Keep a ball bearing's outer ring from creeping out of a robot's wrist fork. All sizes are about the bearing's axis; 0° points to the tool.

- Bearing 60 x 78 x 10, in a plain Ø78 hole, 0.3 mm below the fork's outer face. The outer ring's face runs from Ø71 to Ø78.
- The parts inside the bearing turn and must stay free.
- The fork has four M4 threads on Ø92, at 45°, 135°, 225° and 315°.
- A 6 mm plugged hole at 90°, radius 46, must stay reachable.
- A cover above has 10 mm wide bosses from radius 50 outward, at 0° and ±75°.
- Axial load is slight, as another bearing locates the wrist.
- Oily mist may enter. Yearly need: 500.

With so little load, a flat ring of 2 mm DC01 is enough. It is cut by laser, deburred and zinc plated against the mist.

The inner diameter of 73 mm covers the outer ring by 2.5 mm and stays clear of everything that turns. The outer diameter is only 84 mm: the plugged hole begins at radius 43, so a full disc out to the screws would cover it.

Four ears, 9 mm wide, reach out to the M4 screws, midway between the axes. There they pass between the cover's bosses at 0° and ±75°. Their roots have 2 mm fillets.

The model, in OpenSCAD:

```openscad
// Retainer.

$fn = 192;

THIN_T = 2;
CLEARANCE = 4.5;  // M4

SCREW_PCD = 92;
SCREW_ANGLES = [45 : 90 : 315];

RING_R = 42;
BORE_R = 36.5;
EAR_LENGTH = 8;  // between the centres of its ends
EAR_WIDTH = 9;
FILLET_R = 2;

// Its children at each screw, with X away from the centre.
module at_screws() {
    for (angle = SCREW_ANGLES)
        rotate(angle)
            translate([SCREW_PCD / 2, 0])
                children();
}

module ear() {
    hull()
        for (x = [-EAR_LENGTH, 0])
            translate([x, 0])
                circle(d = EAR_WIDTH);
}

// A narrow ring, whose ears lie between the side cover's bosses.
module retainer_blank() {
    difference() {
        offset(r = -FILLET_R)
            offset(delta = FILLET_R)
                union() {
                    circle(RING_R);
                    at_screws() ear();
                }
        circle(BORE_R);
        at_screws() circle(d = CLEARANCE);
    }
}

linear_extrude(THIN_T)
    retainer_blank();
```
